Design the fixed core of a drone's outer-rotor motor, 480 a year. Heights are from the mounting plate's upper face.

- The plate has four 4.5 mm holes on a 32 mm circle.
- Two 688 bearings (8 × 16 × 5) lie with their outer faces at 0 and 27. They are pressed on the shaft, and their outer rings are bonded in here. The lower one pushes upward with the lift: 125 N at worst.
- A wound stator, bore 22 and core 12 long, sits from 11 to 23 and is bonded on. Its coils reach down to 7.5, between radii 23.5 and 34. Torque: 1.7 N m at peak.
- The turning bell's lower edge is at 6, with a 79.4 bore.
- Three 2.5 mm phase leads leave downward, and cooling air enters from below.
- Speed up to 4,700 rpm; dry, dusty air.

Bearings and stator must share one axis, so this is a turned part in 6061-T6, with the holes drilled afterwards.

The two bearing seats are 16.02 mm, a slide fit for bonding, each 5 mm deep. The bore between them is 14 mm. That leaves a shoulder above the lower bearing, which takes the lift directly instead of through the bond. Outside, a 21.96 mm post carries the stator on a step at 11 mm. The bond covers about 830 mm² at 11 mm radius, so 1.7 N m is only 0.2 MPa.

The foot is 44 mm across and 8 mm high. It stays inside the coils and gives the four M4 threads their full length.

A thin flange, 80 mm across and 1.5 mm thick, closes the motor's underside 1 mm below the bell. It starts 3.5 mm above the plate, so air can flow in under it. Six 13 mm holes on a 62 mm circle let the air through, and one of them also passes the three phase leads.

The model, in build123d:

```python
"""Motor base."""

import math
from build123d import *

LEAD_IN = 0.5
UP = (0, 0, 1)
HANGING = (Align.CENTER, Align.CENTER, Align.MAX)


def polar(r, angle):
    return r * math.cos(math.radians(angle)), r * math.sin(math.radians(angle))


def ring_of(d, count, first=0):
    return [polar(d / 2, first + k * 360 / count) for k in range(count)]


MOTOR_HOLES, BASE_VENTS, BASE_VENT_D = ring_of(32, 4, 45), ring_of(62, 6), 13
BEARING_688 = (8, 10.6, 16, 5)
BASE_H = 27
BASE_HUB_H = 8
STATOR_Z = 11
STATOR_BORE = 22
MOTOR_SEAT_PLAY = 0.02  # only the inner rings are pressed; the outer ones slide in and are bonded
MOTOR_SEAT_R = (BEARING_688[2] + MOTOR_SEAT_PLAY) / 2
BASE_PROFILE = [(MOTOR_SEAT_R, 0, 0.3), (22, 0, 0.3), (22, 3.5), (40, 3.5), (40, 5), (22, 5), (22, BASE_HUB_H), (12.5, BASE_HUB_H), (12.5, STATOR_Z), (STATOR_BORE / 2 - 0.02, STATOR_Z),
                (STATOR_BORE / 2 - 0.02, BASE_H, LEAD_IN), (MOTOR_SEAT_R, BASE_H, 0.3), (MOTOR_SEAT_R, BASE_H - 5), (7, BASE_H - 5), (7, 5), (MOTOR_SEAT_R, 5)]


def chamfered(profile):
    """The corners of a turned profile; a third number chamfers that corner."""
    points = []
    for before, corner, after in zip(profile[-1:] + profile[:-1], profile, profile[1:] + profile[:1]):
        here = Vector(*corner[:2])
        points += [tuple(here + (Vector(*other[:2]) - here).normalized() * corner[2])[:2] for other in (before, after)] if len(corner) > 2 else [corner]
    return points


def outline(points, plane=Plane.XY, radius=0):
    """A closed polygon as a face on that plane."""
    face = Face(Wire.make_polygon([Vector(*p) for p in points]))
    face = face if face.normal_at().Z > 0 else -face
    return plane * (face.fillet_2d(radius, face.vertices()) if radius else face)


def turn(profile, grooves=(), mode=Mode.ADD):
    """Revolves (radius, z) corners about Z, and cuts grooves given as (root radius, from, to)."""
    revolve(outline(chamfered(profile), Plane.XZ), Axis.Z, mode=mode)
    for root, low, high in grooves:
        revolve(outline([(root, low), (root + 3, low), (root + 3, high), (root, high)], Plane.XZ), Axis.Z, mode=Mode.SUBTRACT)


def facing(normal, points):
    """Places on a face with that outward normal, for holes and for their screws."""
    return [Plane(p, z_dir=normal).location for p in points]


def level(points, z, normal=UP):
    return facing(normal, [(x, y, z) for x, y in points])


def drill(places, d, depth, lead_in=0):
    with Locations(*places):
        Cylinder(d / 2, depth, align=HANGING, mode=Mode.SUBTRACT)
        if lead_in:
            Cone(d / 2, d / 2 + lead_in, lead_in, align=HANGING, mode=Mode.SUBTRACT)


with BuildPart() as base:
    turn(BASE_PROFILE)
    drill(level(MOTOR_HOLES, BASE_HUB_H), 4, BASE_HUB_H)
    drill(level(BASE_VENTS, 5), BASE_VENT_D, 1.5)

result = base.part
```
